This piece closes the top of a cart's column, round an arm that slides up and down through it. The column is 112 mm wide, bowed in front to 43 mm ahead of its axis and flat 47 mm behind. It has M8 threads 33.5 mm ahead at ±24 mm and 36 mm behind at ±38 mm. The arm is 86 mm wide and reaches from 26 mm ahead to 20 mm behind, and its overhang bows it forward by about 1 mm. Strips 1 mm thick must pass beside it during assembly. Rubber bumpers on the arm's carriage, centred 47 mm to each side, must meet the piece at the top of the stroke. It also holds an 8.3 mm drag pad with its 7.8 mm spring and M10 set screw, 27 mm long in all, against the arm's back, and an M10 × 16 guide screw at the front. A tray plate is bolted on top and brings 54 N m when someone leans on it. Build 1,000 a year.

Two M10 threads run sideways through this piece, so its thickness comes first. At 15 mm there are 2.5 mm of metal above and below each thread. It is milled from 6061-T6, which takes the threads and the clamping of the tray plate.

- **Outline:** it follows the column, so the four M8 screws clamp tray plate, cap and column in one stack through 9 mm holes.
- **Opening:** it leaves 1 mm behind the arm and 2.2 mm in front, where the arm bows. The 1.3 mm at each side lets a strip pass.
- **Top stop:** the side walls start 44.3 mm from the middle, so they cover nearly all of each bumper.
- **Drag pad:** an 8.5 mm bore guides the pad and spring from the rear. Its outer 13 mm are threaded M10 for the set screw, which is reached from behind.
- **Guide screw:** the front wall is 14.8 mm deep at the middle, nearly the screw's full length.

CAD program (CadQuery, mm):

```python
"""Column cap."""

import cadquery as cq

COLUMN_W = 112
COLUMN_FRONT = -29
COLUMN_REAR = 37
COLUMN_BOW = 14
GOOSE_W, GOOSE_SIDE, GOOSE_BOW, GOOSE_X = 86, 34, 6, -3
COLUMN_BACK = 47
PORTS = [(x, side * y) for x, y in [(-33.5, 24), (36, 38)] for side in (1, -1)]  # screw ports for M8
PORT_D = 9
CAP_T = 15
BRAKE_D = 8.5
BRAKE_TAP, BRAKE_THREAD = 10, 13
GOOSE_SAG = 1.2  # more room ahead of the arm, which its overhang bends forward
GUIDE_SCREW_D = 10
GUIDE_SCREW_L = 16
STRIP_WAY = 1.3

GOOSE_BACK = GOOSE_X + GOOSE_SIDE / 2 + GOOSE_BOW
CAP_NOSE = COLUMN_FRONT - COLUMN_BOW


def bowed(front, rear, width, bow, corner):
    """A block as thick as the cap, with flat sides and a bowed front and back."""
    return (
        cq.Workplane("XY")
        .moveTo(front, width / 2)
        .threePointArc((front - bow, 0), (front, -width / 2))
        .lineTo(rear, -width / 2)
        .threePointArc((rear + bow, 0), (rear, width / 2))
        .close()
        .extrude(CAP_T)
        .edges("|Z")
        .fillet(corner)
    )


def post():
    """The column's outside, which is flat at the back."""
    behind = cq.Workplane("YZ", origin=(COLUMN_BACK, 0, 0)).rect(2 * COLUMN_W, 4 * CAP_T).extrude(COLUMN_BOW)
    return bowed(COLUMN_FRONT, COLUMN_REAR, COLUMN_W, COLUMN_BOW, 2).cut(behind)


def goose_opening():
    """The arm's way through the cap, wide enough for a strip to pass beside the arm."""
    return bowed(GOOSE_X - GOOSE_SIDE / 2 - 1.5 - GOOSE_SAG, GOOSE_X + GOOSE_SIDE / 2 + 1.5, GOOSE_W + 2 * STRIP_WAY, GOOSE_BOW - 0.5, 3.5)


back = cq.Workplane("YZ", origin=(COLUMN_BACK, 0, CAP_T / 2))
nose = cq.Workplane("YZ", origin=(CAP_NOSE, 0, CAP_T / 2))

cap = (
    post()
    .cut(goose_opening())
    .faces(">Z")
    .workplane(origin=(0, 0, 0))
    .pushPoints(PORTS)
    .hole(PORT_D)
    .cut(back.circle(BRAKE_D / 2).extrude(-(COLUMN_BACK - GOOSE_BACK + 2)))
    .cut(back.circle(BRAKE_TAP / 2).extrude(-BRAKE_THREAD))
    .cut(nose.circle(GUIDE_SCREW_D / 2).extrude(GUIDE_SCREW_L))
)

result = cap
```
